Each of the two jaws of an underwater gripper has a pair of side plates, and this is the right-hand one, 60 a year. From its 5 mm pivot pin, with x toward the tips, the link that shuts the jaw pulls at (20.5, −10.5) on a 5 mm journal in a bush of 7 mm outside diameter, spacers with M4 threads tie the pair together at (14.5, 2) and (52.5, −10), and the jaws meet on the line y = −23 and reach to x = 69. They must grip small objects and close round a 10 mm rope, the link may load this plate with 0.9 kN, the outside must be free of screw heads that could snag, and the work is in seawater.

Flat, toothed and made 60 times a year, this is a job for laser-cut sheet: 3 mm stainless 316, with the bores reamed afterwards.

The gripping edge has V notches 1 mm deep at a 3 mm pitch. At x = 26 a half-round of 5 mm radius interrupts them, so two shut jaws leave a 10 mm hole for the rope. It lies close to the pivot, where the jaw is deep: about 22 mm of steel remains above it.

The outline is a 7 mm radius round the pivot, a straight back, and a slope down to a slim tip. Between the link's 7 mm bush hole and the rope notch 5 mm of metal is left for the 0.9 kN.

The spacers' holes are countersunk on the outer face, so the M4 heads lie flush. The front one sets the height of the outline's corner at (58, −5.5), in the program (272, 17.5). The countersink's radius is 4.5 mm, and with the corner 2 mm lower the sloping edge would be only 4.1 mm from its centre, so it would break out by 0.4 mm and leave a sharp gap where the head's rim can snag. At this height 1.3 mm of steel is left beside the countersink. The left plate has the same outline and countersinks, so its designer is asked for the same corner. Three 3 mm holes are for fitting tools.

The part in CadQuery (millimetres):

```python
"""Right jaw plate. The pivot is at (214, 23), the gripping edge at y = 0 and the outer face at z = 3."""

import cadquery as cq

CLEAR = {2: 2.4, 3: 3.4, 4: 4.5, 5: 5.5, 6: 6.6}
JAW_PIVOT = (214, 23)
JAW_BARREL = (234.5, 12.5)
JAW_SPACERS = ((228.5, 25), (266.5, 13))
JAW_T = 3
JAW_TIP = 283
JAW_HEEL = 217.5
ROPE_AT = 240
ROPE_D = 10
TOOTH_PITCH = 3
JAW_TOOL_HOLES = ((249, 18), (249, 4), (276.5, 4))
JAW_PIN_D = 5
JAW_BUSH_D = 7

(px, py), r = JAW_PIVOT, 7
notches = [x for k in range(22) if abs((x := JAW_HEEL + 2.5 + k * TOOTH_PITCH) - ROPE_AT) > ROPE_D / 2 + 1.5 and x < JAW_TIP - 2]

plate = (
    cq.Workplane("XY")
    .moveTo(JAW_HEEL, 0)
    .lineTo(JAW_TIP, 0)
    .lineTo(JAW_TIP - 0.5, 4.5)
    # The corner at x = 272 leaves 1.3 mm beside the front spacer's countersink
    .lineTo(272, 17.5)
    .lineTo(229, py + r)
    .lineTo(px, py + r)
    .threePointArc((px - r, py), (px, py - r))
    .lineTo(JAW_HEEL, py - r)
    .close()
    .extrude(JAW_T)
    .edges(cq.selectors.NearestToPointSelector((JAW_HEEL, py - r, JAW_T / 2)))
    .fillet(3)
)

rope = cq.Workplane("XY").center(ROPE_AT, 0).circle(ROPE_D / 2).extrude(JAW_T)
teeth = cq.Workplane("XY").pushPoints([(x, 0) for x in notches]).polygon(4, 2).extrude(JAW_T)
plate = plate.cut(rope).cut(teeth)

# For countersunk screws, ISO 10642
result = (
    plate.faces(">Z")
    .workplane(origin=(0, 0, JAW_T))
    .pushPoints([JAW_PIVOT])
    .hole(JAW_PIN_D)
    .pushPoints([JAW_BARREL])
    .hole(JAW_BUSH_D)
    .pushPoints(JAW_TOOL_HOLES)
    .hole(3)
    .pushPoints(JAW_SPACERS)
    .cskHole(CLEAR[4], 2 * 1.13 * 4, 90)
)
```
